This upright guides the head of a bench mill and hides its feed screw. Measured from its foot and front face, the head's slide is 78 mm long, has a 60° dovetail way 56 mm wide with its gib set and 9.5 mm deep, and needs at least 70 mm of travel from a lowest position of 94 mm. The screw's axis is 10 mm behind the face; the drive's nose round it is 19.9 mm wide and reaches 18.5 mm behind the face. A drive block sits on top, with M5 screws at ±26.5 mm, 15.5 mm behind the face, and 4 mm dowels at ±20 mm, 28 mm behind. The iron base below has M5 screws at ±26.5 mm, 15.5 and 27 mm behind the face, and 4 mm dowels at ±10 mm, 28 mm behind. An electrical box hangs on the back by M4 screws at ±10 mm, 38 and 203 mm above the foot. A steel chip guard lies on the front face below the slide's lowest position, with M3 screws at ±20.8 mm, 18 and 29 mm above the foot. Behind it runs a cover strip that hangs from the slide, 34.4 mm wide, its back 1.1 mm behind the face. The cutter, 79 mm in front and up to 120 mm above the foot, takes 20 N from any side. Yearly need: 2,000.

The cutting load is mild: 20 N x 120 mm = 2.4 N m at the foot and 20 N x (79 + 37) mm = 2.3 N m of twist, as the open section twists about a line some 37 mm behind its face. Straightness and a good sliding face matter more than strength, so I use one extruded profile, milled on the dovetail and hard anodised.

The section is 72 x 32 mm with the dovetail on its front. An open channel, 32 wide and 24 mm deep, takes screw and nose and leaves an 8 mm back wall. A closed tube would twist less, but the nut has to reach the screw from the front.

Length is 94 + 78 + 80 + 4 = 256 mm, which gives 80 mm of travel.

Four 4.2 mm ports run the whole length. They are the core holes for the M5 threads, 15 mm deep at the foot, and two of them serve again at the top. Dowel holes in both ends set the column on the base and the drive on the column. The back wall is threaded M4 for the box.

The part in FreeCAD (millimetres):

```python
"""Column."""

from math import radians, tan

import FreeCAD as App
import Part
from FreeCAD import Vector

PITCH = {2: 0.4, 2.5: 0.45, 3: 0.5, 4: 0.7, 5: 0.8, 6: 1.0}  # ISO metric coarse
LEAD_IN = 0.3
DRILL_POINT = 118
RUN_OUT = 3  # pitches drilled past a blind thread
DOWEL_TIGHT = 3.98
DOWEL_DEPTH = 7
DOVE_HALF = 28
DOVE_ANGLE = 60
DOVE_LAND = 0.5
DOVE_SLOPE = 1 / tan(radians(DOVE_ANGLE))
DOVE_DEPTH = {"X": 9, "Y": 8, "Z": 10}
BASE_H = 37
CHANNEL_R = 2
COLUMN_W = 72
COLUMN_D = 32
COLUMN_H = 256
COLUMN_R = 3
CHANNEL_W = 32
COLUMN_CHANNEL = 24
REBATE_W = 35.4
REBATE_DEPTH = 1.5
COLUMN_PORTS = [(x, y) for y in (15.5, 27) for x in (-26.5, 26.5)]
COLUMN_DOWELS, TOP_DOWELS, COLUMN_THREAD = [(-10, 28), (10, 28)], [(-20, 28), (20, 28)], 15
GUARD_THREAD = 5.5
GUARD_SCREWS = [(x, z) for x in (-20.8, 20.8) for z in (18, 29)]  # for the chip guard; z from the foot
BOX_SCREWS = [(x, z) for x in (-10, 10) for z in (75, 240)]  # z from the bench, BASE_H below the foot
UP = Vector(0, 0, 1)
DOWN = Vector(0, 0, -1)
FRONT = Vector(0, -1, 0)
BACK = Vector(0, 1, 0)


def facing(normal, points):
    """Places on a face that looks along normal."""
    return [App.Placement(Vector(*point), App.Rotation(UP, normal)) for point in points]


def mirrored(half):
    """A symmetric outline from its right half."""
    return [*half, *((-x, y) for x, y in reversed(half))]


def turned(points):
    """The body that a half section (radius, height) sweeps about z."""
    outline = [Vector(r, 0, z) for r, z in points]
    face = Part.Face(Part.makePolygon(outline + outline[:1]))
    return face.revolve(Vector(0, 0, 0), UP, 360)


def drums(places, d, z0, z1):
    """A cylinder along z at each place."""
    return [Part.makeCylinder(d / 2, z1 - z0, Vector(x, y, z0)) for x, y in places]


def holes(places, d, depth, mouth=0, flat=False):
    """A drilled hole at each place, with a chamfer or countersink of that size at its mouth."""
    point = 0 if flat else d / 2 / tan(radians(DRILL_POINT / 2))
    rim = [(d / 2 + mouth, 0), (d / 2, -mouth)] if mouth else [(d / 2, 0)]
    tool = turned([(0, 0), *rim, (d / 2, -depth), (0, -depth - point)])
    return [tool.transformed(place.toMatrix()) for place in places]


def tapped(places, m, depth):
    """A blind thread at each place."""
    return holes(places, m - PITCH[m], depth + RUN_OUT * PITCH[m]) + holes(places, m, depth, flat=True)


def dovetail(depth):
    """Right half of a rail, from its face (height 0) down to its root."""
    edge = DOVE_HALF - DOVE_LAND * DOVE_SLOPE
    return [(edge, 0), (edge, -DOVE_LAND), (DOVE_HALF - depth * DOVE_SLOPE, -depth)]


def column_profile():
    """The extruded profile without its ports; y runs back from the dovetail's face."""
    edge, root = COLUMN_W / 2, DOVE_DEPTH["Z"]
    half = [(CHANNEL_W / 2, COLUMN_CHANNEL), (CHANNEL_W / 2, REBATE_DEPTH), (REBATE_W / 2, REBATE_DEPTH), (REBATE_W / 2, 0),
            *((u, -v) for u, v in dovetail(root)), (edge, root), (edge, COLUMN_D)]
    outline = [Vector(x, y, 0) for x, y in mirrored(half)]
    body = Part.Face(Part.makePolygon(outline + outline[:1])).extrude(Vector(0, 0, COLUMN_H))
    corners = [e for e in body.Edges
               if abs(e.Length - COLUMN_H) < 0.01 and abs(abs(e.CenterOfMass.x) - edge) < 0.01]
    body = body.makeFillet(COLUMN_R, corners)
    corners = [e for e in body.Edges
               if abs(e.Length - COLUMN_H) < 0.01 and abs(e.CenterOfMass.y - COLUMN_CHANNEL) < 0.01]
    return body.makeFillet(CHANNEL_R, corners)


column = column_profile()

column = column.cut(drums(COLUMN_PORTS, 5 - PITCH[5], 0, COLUMN_H))
column = column.cut(drums(COLUMN_PORTS, 5, 0, COLUMN_THREAD))
column = column.cut(drums(COLUMN_PORTS[:2], 5, COLUMN_H - COLUMN_THREAD, COLUMN_H))

dowels = facing(DOWN, [(x, y, 0) for x, y in COLUMN_DOWELS]) + facing(UP, [(x, y, COLUMN_H) for x, y in TOP_DOWELS])
column = column.cut(holes(dowels, DOWEL_TIGHT, DOWEL_DEPTH, LEAD_IN))

guard_screws = facing(FRONT, [(x, 0, z) for x, z in GUARD_SCREWS])
column = column.cut(tapped(guard_screws, 3, GUARD_THREAD))

box_screws = facing(BACK, [(x, COLUMN_D, z - BASE_H) for x, z in BOX_SCREWS])
column = column.cut(holes(box_screws, 4, COLUMN_D - COLUMN_CHANNEL, flat=True))

result = column.removeSplitter()
Part.show(result)
```
